Each corner of our toy quadcopter has a motor in a small ring-shaped pod, and this is its upper half: 400,000 a year. Origin on the motor's axis at floor level, arm toward -x, z up, mm.

The motor is a 7 x 20 can with a 2.5 nose; its front face sits at z 23.6, and it warms up at 1.8 A. The propeller's hub, 3.8 across, starts at z 26. Keep the pod open to the air it blows down.

The lower half meets you at z 8 on a 26.5 ring; 1.2 x 4 screws rise from heads at z 6.6 at (2.2,±10.4). Two guides on the lower half, 1.2 wide, locate you: they rise to z 9.4 inside your rim, from radius 11.1 to 12.1, at 32° either side of +x. The arm, 6.5 round with flats 4.4 apart, crosses the ring at z 8.1, falls inward at 19° and ends at x -9.3. Its upright key, 8.6 wide and 4.65 high about z 8, fills x -12.25 to -10.6.

Thrust is 0.25 N up. A landing puts 10 N up under the lower half, and the arm holds the pod against it.

The motor needs a firm grip and moving air. ABS, moulded along the motor's axis, gives both in one piece.

A tower 10.2 mm across at its foot holds the can between four crush ribs, 6.8 mm across for a 7 mm can. Four slots about 3 mm wide between the ribs let the tower give and let air reach the can. Thrust pushes the can against a 1 mm top plate. The neck above it ends at z 25.4, 0.6 mm under the hub.

Three spokes, 1.13 mm thick (1.2 mm along the axis), join tower and ring and leave the rest open. The one over the arm is 3.8 mm wide, the others 2.6.

A landing tries to tilt the pod about the arm. Two ribs under the wide spoke bear on the arm's upper flat, and their heels trap its key against the rim with 0.04 mm of squeeze. The screws reach 2.6 mm into 0.9 mm pilots; their tapered points take 1 mm of that and leave 1.6 mm of full thread.

The part in build123d (millimetres):

```python
"""Pod top."""

from functools import cache
from math import cos, hypot, radians, sin, tan
from build123d import *

WALL = 1
DRAFT = 1
PLAY = 0.1  # each side, where moulded edges slip together
SQUEEZE = 0.04  # each side, where screwed halves clamp an arm
UP = (Align.CENTER, Align.CENTER, Align.MIN)
SCREW_L = 4
PILOT_D, PILOT_DEPTH = 0.9, SCREW_L + 0.5
BOSS_D = 2.9
MOTOR_R = 52
POD_D, POD_SEAM, RIM_H = 26.5, 8, 3.2
SLOPE = 19  # of the arms and of the pods' spokes
WINDOW_R, SPOKE_W, ARM_SPOKE_W, SPOKE_ANGLE = 12, 2.6, 3.8, 78
SPOKE_T = {1: 1.2, -1: 1}  # of the top and of the bottom
WINDOW_CORNER, ARM_WINDOW_CORNER = 2.4, 3.6
TOWER_D, TOWER_FOOT, TOWER_TOP, TOWER_BORE = 10.2, 13.1, 24.6, 7.15
GRIP_D, GRIP_RIB_R = 6.8, 0.6  # crush ribs that hold the can
TOWER_SLOT_W, TOWER_SLOT_Z, TOWER_SLOT_R = 3, 15, 3.2
NECK_D, NECK_H, NECK_BORE = 4.6, 0.8, 2.8
CUP_D = 9.4
SKIRT, HUB_CORNER = 0.4, 1.2  # where the spokes blend into tower and cup
JAW_Y, JAW_T, JAW_DEPTH = 1.2, 1.2, 1  # two ribs under the wide spoke bear on the arm, opposite the bottom's seat
POD_SCREW_R, POD_SEAT = 10.6, POD_SEAM - 1.4
ARM_ROOT, ARM_Z = 24, 13.16
ARM_D = 6.5
RIB_D = 7.6
FLATS = 4.4
FLAT_TOP = 14.6
ARM_L = 19.8
KEY_R = 10.6
MOTOR_Z = TOWER_TOP - WALL  # front face
PROP_Z = 26
ARM_AT = Pos(ARM_ROOT, 0, ARM_Z) * Rot(0, SLOPE, 0)
ARM_IN_POD = Pos(-MOTOR_R, 0, 0) * ARM_AT
POD_SCREWS = [(POD_SCREW_R * cos(radians(SPOKE_ANGLE)), side * POD_SCREW_R * sin(radians(SPOKE_ANGLE))) for side in (1, -1)]


def pin(at, tip, root, d, draft=DRAFT):
    """An upright boss or core pin, d across at the height of its tip and widening toward its root."""
    length = abs(root - tip)
    plane = Plane((*at, tip), z_dir=(0, 0, root - tip))
    return Solid.make_cone(d / 2, d / 2 + length * tan(radians(draft)), length, plane) if draft else Solid.make_cylinder(d / 2, length, plane)


def rib(at, tip, root, x, y, draft=DRAFT):
    """The same with a rectangular section, x by y at its tip."""
    grow = 2 * abs(root - tip) * tan(radians(draft))
    return Solid.make_loft([Wire.make_rect(x + more, y + more, Plane((*at, z))) for z, more in ((tip, 0), (root, grow))], ruled=True)


def pilot(at, seat, way):
    """The hole for a screw whose head bears at this height."""
    return pin(at, seat + way * PILOT_DEPTH, seat, PILOT_D, 0.5)


def deck_z(side, r, depth=0):
    """Height of a pod's spokes at radius r, this deep under their outer face."""
    return POD_SEAM + side * (RIM_H + (POD_D / 2 - r) * tan(radians(SLOPE)) - depth)


def pod_dish(side):
    """Rim and three spokes of a pod's top (1) or bottom (-1)."""
    rim, hub, lean = POD_D / 2, (TOWER_D if side > 0 else CUP_D) / 2 - 0.4, RIM_H * tan(radians(DRAFT))
    skirt = hub + 0.4 + SKIRT
    with BuildPart() as dish:
        with BuildSketch(Plane.XZ) as profile:
            with BuildLine():
                Polyline((rim, POD_SEAM), (rim - lean, deck_z(side, rim)), (hub, deck_z(side, hub)), (hub, deck_z(side, hub, SPOKE_T[side])),
                         (rim - WALL - lean, deck_z(side, rim - WALL, SPOKE_T[side])), (rim - WALL, POD_SEAM), close=True)
            make_face()
            fillet(profile.vertices().sort_by(Axis.X)[-2], 0.8)
            chamfer(profile.vertices().sort_by(Axis.X)[-1], 0.12)  # the seam's groove
        revolve(axis=Axis.Z)
        with BuildSketch() as windows:
            Circle(WINDOW_R)
            with PolarLocations(WINDOW_R / 2, 2, -SPOKE_ANGLE, 4 * SPOKE_ANGLE):
                Rectangle(WINDOW_R + 1, SPOKE_W, mode=Mode.SUBTRACT)
            with Locations((-WINDOW_R / 2, 0)):
                Rectangle(WINDOW_R + 1, ARM_SPOKE_W, mode=Mode.SUBTRACT)
            Circle(skirt, mode=Mode.SUBTRACT)
            fillet([v for v in windows.vertices() if v.X < 1 - WINDOW_R], ARM_WINDOW_CORNER)
            fillet([v for v in windows.vertices() if abs(v.Y) > WINDOW_R - 1], WINDOW_CORNER)
            fillet([v for v in windows.vertices() if hypot(v.X, v.Y) < skirt + 0.1], HUB_CORNER)
        extrude(amount=TOWER_TOP, mode=Mode.SUBTRACT)
        deck = dish.faces().filter_by(GeomType.CONE).sort_by(SortBy.AREA)[-8:].sort_by(Axis.Z)[-1 if side > 0 else 0]
        fillet([edge for window in deck.inner_wires() if window.length > POD_D and hypot(window.center().X, window.center().Y) > 1 for edge in window.edges()], 0.3)
    return dish.part


def pod_notch():
    """The opening in a pod's rim for the arm's flats."""
    with BuildPart() as notch:
        with BuildSketch(Plane(ARM_IN_POD * Pos(FLAT_TOP - 1, 0, 0) * Plane.YZ.location)):
            Circle(ARM_D / 2 + PLAY)
            Rectangle(RIB_D, FLATS - 2 * SQUEEZE, mode=Mode.INTERSECT)
        extrude(amount=ARM_L - FLAT_TOP + 1.2)
    return notch.part


def motor_seat():
    return pin((0, 0), MOTOR_Z, POD_SEAM, TOWER_BORE, 0.5)


@cache
def make_pod_top():
    with BuildPart() as top:
        with BuildSketch(Plane.XY.offset(TOWER_FOOT)):
            Circle(TOWER_D / 2)
        extrude(amount=TOWER_TOP - TOWER_FOOT, taper=DRAFT)
        fillet(top.edges().sort_by(Axis.Z)[-1], 0.7)
        with Locations((0, 0, TOWER_TOP)):
            Cylinder(NECK_D / 2, NECK_H, align=UP)
        fillet(top.edges().sort_by(Axis.Z)[-1], 0.3)
        with BuildPart(mode=Mode.SUBTRACT):  # four slots let the tower grip the can, and cool it
            with PolarLocations(TOWER_D / 2, 4):
                add(rib((0, 0), TOWER_SLOT_Z, PROP_Z, TOWER_D / 2, TOWER_SLOT_W - 0.2))
            add(pin((0, 0), PROP_Z, TOWER_FOOT, 2 * TOWER_SLOT_R), mode=Mode.SUBTRACT)
        add(pod_dish(1))
        add([motor_seat(), pin((0, 0), MOTOR_Z, PROP_Z, NECK_BORE, 0)], mode=Mode.SUBTRACT)
        with BuildPart(mode=Mode.PRIVATE) as grip:  # a sharp, straight crush rib with a lead-in
            with BuildSketch(Plane.XY.offset(TOWER_FOOT)):
                with Locations((GRIP_D / 2 + GRIP_RIB_R, 0)):
                    RegularPolygon(GRIP_RIB_R, 3, rotation=180)
            extrude(amount=MOTOR_Z - TOWER_FOOT)
            split(bisect_by=Plane((GRIP_D / 2, 0, TOWER_FOOT + WALL), z_dir=(3, 0, 1)))
        with PolarLocations(0, 4, 45):
            add(grip.part)
        add([pin(at, POD_SEAM, deck_z(1, POD_SCREW_R, 0.6), BOSS_D) for at in POD_SCREWS])
        with PolarLocations(POD_D / 2 - 1.2, 2, -SPOKE_ANGLE, 4 * SPOKE_ANGLE):  # ribs tie the bosses to the rim
            with Locations((0, 0, POD_SEAM)):
                Box(1.2, WALL, RIM_H - 0.3, align=UP)
        with BuildPart():  # the jaw: its two ribs run on to the tower and stiffen the spoke
            tip, heel, tower = (ARM_IN_POD * Pos(ARM_L, 0, FLATS / 2 - PLAY)).position, -KEY_R - SQUEEZE, TOWER_D / 2 - WALL / 2
            with BuildSketch(*[Plane.XZ.offset(side * JAW_Y) for side in (1, -1)]):
                Polygon((heel, tip.Z), (tip.X, tip.Z), (-tower, deck_z(1, tower, SPOKE_T[1] + JAW_DEPTH)), (-tower, deck_z(1, tower, WALL / 2)), (heel, deck_z(1, KEY_R, WALL / 2)), align=None)
            extrude(amount=JAW_T / 2, both=True)
        add([pilot(at, POD_SEAT, 1) for at in POD_SCREWS], mode=Mode.SUBTRACT)
        add(pod_notch(), mode=Mode.SUBTRACT)
    return top.part


result = make_pod_top()
```
